Two thin plastic skins, 1.6 mm thick, meet edge to edge at z = 0 round a drone's body. This piece backs the seam from inside between two arm sockets, so that glue has more than the skins' edges to hold.

From the body's centre, the outside of the seam runs through (268, 24), (247, 36), (226, 46), (192, 60), (155, 82), (147, 92), (138, 150), (129, 178) and (154, 221) mm. The inside corners are rounded at R12 near (149, 90) and R10 near (129, 178). Above and below the seam the skins curve inward.

The arm sockets lie at 0° and 60°. Each begins at radius 169, 34.5 mm across with 40 mm collars at 172 to 180 and 206 to 214. It is 37 mm across from radius 273 and fills the skin from 288 outward; keep clear of both. The lower skin is fitted first, and the upper one is then lowered over your piece.

The body's other side needs the mirrored shape. 300 a year in total.

The seam turns in several directions within a short length, so a straight strip would not lie against it. Printing in PA12 follows the curve without a tool, which suits 300 a year, and the nylon gives a little when pressed into place.

The strip is 12 mm high, about 6 mm of bond on each skin, and 1.2 mm thick. Its section is arched like the wall behind it. I leave at least 0.2 mm for glue, more where the wall turns sharply, and the upper and lower edges lean in a further 0.2 mm so that the second skin slides over.

It stops 268 mm out along each arm, 5 mm short of the socket's neck. The section is the same above and below the seam, so the piece turned over fits the other side, and one shape serves both.

The part in FreeCAD (millimetres):

```python
"""Rear wing strip."""

import math
import FreeCAD as App
import Part
from FreeCAD import Vector

BEARINGS = [240, 120, 60, 300]
SIDES = (-1, 1)
WALL = 1.6
BOND = 0.2
STRIP_H, STRIP_T, STRIP_END, STRIP_STEPS = 12, 1.2, 268, 360  # strips back the seam from stub to stub, to this far along each arm
STRIP_TIP = 264.4393  # the last station along the arm at 60 degrees
HULL = [(0, -357, 0, 0), (28, -346, 19, 19), (55, -321, 36, 37), (82, -288, 51, 53), (107, -247, 64, 67),
        (128, -193, 76, 78), (142, -120, 85, 86), (149, -40, 90, 89), (150, 30, 92, 89), (147, 92, 91, 88),
        (138, 150, 88, 85), (121, 196, 82, 78), (94, 232, 67, 62), (54, 255, 41, 37), (0, 264, 0, 0)]
HULL_FULL = 0.62  # 0 is an ellipse, 1 a full shoulder
RIDGE_H, RIDGE_W = 11, 22
VALLEY_DEPTH, VALLEY_X, VALLEY_W = (3, 17), 31, 22  # depth at the front and at the tail
BELLY, BELLY_ROUND = 70, 20  # flat underside
STUB_R, STUB_ROOT, STUB_END, STUB_BLEND = 22.5, 190, 304, 10
WING = [(95, -258, 136, 47), (125, -231, 106, 42), (155, -194, 82, 37), (192, -138, 60, 32), (226, -77, 46, 27.5),
        (247, -41, 36, 24.8), (262, -26, 27, 23.2), (280, -STUB_R, STUB_R, STUB_R), (STUB_END, -STUB_R, STUB_R, STUB_R)]
WING_BLEND = 12


def sin(degrees):
    return math.sin(math.radians(degrees))


def cos(degrees):
    return math.cos(math.radians(degrees))


def polar(r, degrees):
    return Vector(r * cos(degrees), r * sin(degrees), 0)


def ease(t):
    t = min(max(t, 0), 1)
    return t * t * (3 - 2 * t)


def skin(point, along, around, wall, axis):
    """A loft along axis through sections of the surface point(u, v), each moved inward by wall."""
    def inside(u, v, e=1e-4):
        normal = (point(min(u + e, 1), v) - point(max(u - e, 0), v)).cross(point(u, v + e) - point(u, v - e))
        return point(u, v) - normal * (wall / normal.Length)

    sections = []
    for i in range(along + 1):
        ring = [inside(i / along, k / around) for k in range(around)]
        if i in (0, along):  # the ends are flat
            middle = sum(p.dot(axis) for p in ring) / around
            ring = [p + axis * (middle - p.dot(axis)) for p in ring]
        curve = Part.BSplineCurve()
        curve.interpolate(Points=ring, PeriodicFlag=True, Parameters=[float(k) for k in range(around + 1)])
        sections.append(Part.Wire([curve.toShape()]))
    return Part.makeLoft(sections, True, False, False, 8).Solids[0]


def cubic(t, h, a, b, p, q):
    """The value at t (0 to 1) of a span of length h from a to b, with slopes p and q at its ends."""
    return (1 + 2 * t) * (1 - t) ** 2 * a + t * (1 - t) ** 2 * h * p + t * t * (3 - 2 * t) * b + t * t * (t - 1) * h * q


def span_at(steps, x):
    return min(max(sum(s <= x for s in steps) - 1, 0), len(steps) - 2)


def row_at(rows, x):
    """The row at x, on smooth curves through the given rows."""
    k = span_at([r[0] for r in rows], x)

    def rates(i):
        a, b = rows[max(i - 1, 0)], rows[min(i + 1, len(rows) - 1)]
        return [(q - p) / (b[0] - a[0]) for p, q in zip(a, b)]

    h = rows[k + 1][0] - rows[k][0]
    t = (x - rows[k][0]) / h
    return [cubic(t, h, a, b, p, q) for a, b, p, q in zip(rows[k], rows[k + 1], rates(k), rates(k + 1))]


def spline_rates(steps, values, start, end):
    """Slopes at the steps of the cubic spline through the values, with the slopes at both ends given."""
    rates = [start] + [0.0] * (len(steps) - 2) + [end]
    for _ in range(80):  # converges quickly
        for i in range(1, len(steps) - 1):
            g, h = steps[i] - steps[i - 1], steps[i + 1] - steps[i]
            pull = 3 * (h * (values[i] - values[i - 1]) / g + g * (values[i + 1] - values[i]) / h)
            rates[i] = (pull - h * rates[i - 1] - g * rates[i + 1]) / (2 * (g + h))
    return rates


def hull_lines():
    """The outline in plan, with the height of the roof and the depth of the keel: steps, and values and slopes of each."""
    steps = [0]
    for a, b in zip(HULL, HULL[1:]):
        steps.append(steps[-1] + math.dist(a[:2], b[:2]))
    starts = (1, 0, HULL[1][2] / HULL[1][0], HULL[1][3] / HULL[1][0])
    ends = (-1, 0, -HULL[-2][2] / HULL[-2][0], -HULL[-2][3] / HULL[-2][0])
    return steps, [(values, spline_rates(steps, values, a, b)) for values, a, b in zip(zip(*HULL), starts, ends)]


hull_steps, hull_curves = hull_lines()


def hull_row(u):
    s = hull_steps[-1] * (0.003 + 0.994 * (u - 0.075 * sin(360 * u)))  # sections lie closer at nose and tail
    k = span_at(hull_steps, s)
    h = hull_steps[k + 1] - hull_steps[k]
    t = (s - hull_steps[k]) / h
    return [cubic(t, h, values[k], values[k + 1], rates[k], rates[k + 1]) for values, rates in hull_curves]


def hull_point(u, v):
    half, y, roof, keel = hull_row(u)
    angle = 360 * v + 24 * sin(360 * v) - 6 * sin(720 * v)  # from the keel; points lie closer at the ridge
    across, up = sin(angle), -cos(angle)
    r = 1 + HULL_FULL * ease(half / 140) * ((across ** 4 + up ** 4) ** -0.25 - 1)
    x, z = half * r * across, r * up * (keel + (roof - keel) * ease(2 * up + 0.5))
    depth = VALLEY_DEPTH[0] + (VALLEY_DEPTH[1] - VALLEY_DEPTH[0]) * ease((y + 20) / 250)
    valleys = depth * sum(math.exp(-((x - s * VALLEY_X) / VALLEY_W) ** 2) for s in SIDES)
    ridge = RIDGE_H * (1 + (x / RIDGE_W) ** 2) ** -1.5
    fade = ease(up) * ease((half - 20) / 80) * ease((y + 345) / 170)  # both run out at nose and tail
    return Vector(x, y, z + fade * (ridge - valleys))


def hull(wall):
    return skin(hull_point, 34, 56, wall, Vector(0, 1, 0))


def wing(wall):
    def point(u, v):
        x, *row = row_at(WING, WING[0][0] + u * (STUB_END + wall - WING[0][0]))
        lead, trail, thick = (a + (b - a) * ease((x - WING[-3][0]) / 20) for a, b in zip(row, WING[-1][1:]))
        mid, half = (lead + trail) / 2, (trail - lead) / 2
        return Vector(x, mid - half * sin(360 * v), -thick * cos(360 * v) * (1 + 0.6 * mid / half * sin(360 * v)))

    return skin(point, 24, 32, wall, Vector(1, 0, 0))


def stub(bearing, wall):
    cylinder = Part.makeCylinder(STUB_R - wall, STUB_END + wall - STUB_ROOT)
    turn = App.Rotation(Vector(0, 0, 1), bearing) * App.Rotation(Vector(0, 1, 0), 90)
    cylinder.Placement = App.Placement(polar(STUB_ROOT, bearing), turn)
    return cylinder


def blended(trunk, branches, radius):
    """Branches joined to a trunk, with a fillet where they meet."""
    joined = trunk.multiFuse(branches).Solids[0]
    old = Part.Compound([e for s in [trunk] + branches for e in s.Edges])
    meeting = [e for e in joined.Edges
               if Part.Vertex(e.valueAt(sum(e.ParameterRange) / 2)).distToShape(old)[0] > 1e-3]
    return joined.makeFillet(radius, meeting).Solids[0]


def body(wall):
    """Fuselage, wings and stubs as one solid: the room inside the wall."""
    trunk = hull(wall).cut(Part.makeBox(1000, 1000, 100, Vector(-500, -500, wall - BELLY - 100))).Solids[0]
    belly = min(trunk.Faces, key=lambda f: f.CenterOfMass.z)
    trunk = trunk.makeFillet(BELLY_ROUND - wall, belly.Edges).Solids[0]
    right = wing(wall)
    trunk = blended(trunk, [right, right.mirror(Vector(0, 0, 0), Vector(1, 0, 0))], WING_BLEND + wall)
    return blended(trunk, [stub(b, wall) for b in BEARINGS], STUB_BLEND + wall)


room = body(WALL)


def wall_line(z):
    """The inside of the skin at a height, all round."""
    below = room.cut(Part.makeBox(1000, 1000, 200, Vector(-500, -500, z)))
    return max(below.Faces, key=lambda f: f.CenterOfMass.z).OuterWire


def seam_stations():
    """Evenly spaced points all round the seam, starting at the tip of the strip."""
    edges = wall_line(0).OrderedEdges
    path = []  # each edge with its parameters in walking order
    for edge, following in zip(edges, edges[1:] + edges[:1]):
        a, b = edge.ParameterRange
        gap_a, gap_b = (min(v.Point.distanceToPoint(edge.valueAt(p)) for v in following.Vertexes) for p in (a, b))
        path.append((edge, b, a) if gap_a < gap_b else (edge, a, b))
    length = sum(e.Length for e in edges)

    # the tip lies on the straight side of a stub
    tip = polar(STRIP_TIP, 60) + polar(STUB_R - WALL, -30)
    i = min(range(len(edges)), key=lambda n: edges[n].distToShape(Part.Vertex(tip))[0])
    start = sum(e.Length for e in edges[:i]) + path[i][0].valueAt(path[i][1]).distanceToPoint(tip)

    def point_at(s):
        s %= length
        for edge, a, b in path:
            if s <= edge.Length or edge is path[-1][0]:
                return edge.valueAt(edge.Curve.parameterAtDistance(s if b > a else -s, a))
            s -= edge.Length

    return [point_at(start + length * k / STRIP_STEPS) for k in range(STRIP_STEPS)]


bearing = 30

points = seam_stations()
edge_lines = [wall_line(s * STRIP_H / 2) for s in SIDES]
arms = [polar(1, bearing + s * 30) for s in SIDES]
run = [k for k, p in enumerate(points) if p.cross(arms[0]).z < 0 < p.cross(arms[1]).z
       and not any(p.dot(arm) > STRIP_END and abs(p.cross(arm).z) < STUB_R for arm in arms)]
first = next(k for k in run if (k - 1) % STRIP_STEPS not in run)
up = Vector(0, 0, 1)
sections = []
for k in range(first, first + len(run)):
    before, here, after = (points[(k + n) % STRIP_STEPS] for n in (-1, 0, 1))
    chord = (points[(k - 2) % STRIP_STEPS] + points[(k + 2) % STRIP_STEPS]) * 0.5
    across = (after - before).cross(up)
    across.normalize()
    inward = across if across.dot(polar(1, bearing)) < 0 else across * -1
    reach = max(line.distToShape(Part.Vertex(here))[0] for line in edge_lines)
    back = math.sqrt(reach ** 2 - (STRIP_H / 2) ** 2) + BOND  # how far the wall curves in, and a lead-in
    gap = max(BOND, (here - chord).Length / 5)  # wider where the wall turns sharply
    outer, inner = ([here + inward * (u + back) - up * (STRIP_H / 2),
                     here + inward * u,
                     here + inward * (u + back) + up * (STRIP_H / 2)] for u in (gap, gap + STRIP_T))
    sections.append(Part.Wire([
        Part.Arc(outer[0], outer[1], outer[2]).toShape(),
        Part.LineSegment(outer[2], inner[2]).toShape(),
        Part.Arc(inner[2], inner[1], inner[0]).toShape(),
        Part.LineSegment(inner[0], outer[0]).toShape(),
    ]))

result = Part.makeLoft(sections, True, False, False, 8)
Part.show(result)
```
